Four M8 bolts on a 60 mm square clamp a caster, with an 84 mm square plate, to a hollow box under a robot's nose. Inside the box the two sheets are 22 apart and must not be drawn together, so a filler is wanted between them, centred on the bolts. The box's side walls are 90 apart inside, with bends of 3 mm radius at the bottom. When the wheel hits a kerb, 1 kN acts rearward, 115 below the caster's plate. Road water can get in, and 300 robots are built a year, with one filler each.

The kerb gives 115 N m, which two bolts at 60 mm from the other row hold with about 960 N each. The bolts must be tight enough for that, and the filler takes their squeeze.

One solid piece is quicker to place than four loose sleeves. I saw it from 6061 flat bar, 84 square like the caster's plate, so the clamped faces match but for the pad's chamfered edges. That leaves 3 to each side wall, but the bends take up all of it, so a sharp edge has nothing to spare. With 9 mm holes in both pad and box, the pad can sit 1 mm off centre, and a sharp edge would then ride 0.17 up a bend. So the outer edges of both faces have a 1.5 mm chamfer: 1 mm takes up that play, and 0.5 is left for the saw cut and the fold. The pad lies flat either way up. It is 22 high, milled down from 25 because flat bar is commonly sold 20 or 25 thick, and has four 9 mm holes.

The middle does no work between the bolts, so a 50 mm bore takes out 117 g and still leaves nearly 13 mm of metal to each bolt hole. Anodising protects it from road water.

The model, in build123d:

```python
"""Caster pad. It lies between the two sheets of the box, and takes the squeeze of the caster's bolts."""

from build123d import *

CLEAR = {3: 3.4, 4: 4.5, 5: 5.5, 6: 6.6, 8: 9}
PLATE = 3
FLOOR_Z = 215
CASTER_PLATE = 84
CASTER_HOLES = 60
CASTER_HIGH, PAD_BORE = 190, 50
PAD_HIGH = FLOOR_Z - CASTER_HIGH - PLATE
PAD_EDGE = 1.5  # keeps both faces off the bends of the box

with BuildPart() as pad:
    with BuildSketch():
        Rectangle(CASTER_PLATE, CASTER_PLATE)
        Circle(PAD_BORE / 2, mode=Mode.SUBTRACT)
        with GridLocations(CASTER_HOLES, CASTER_HOLES, 2, 2):
            Circle(CLEAR[8] / 2, mode=Mode.SUBTRACT)
    extrude(amount=PAD_HIGH)
    chamfer(pad.edges().filter_by(GeomType.LINE).filter_by(Axis.Z, reverse=True), PAD_EDGE)

result = pad.part
```
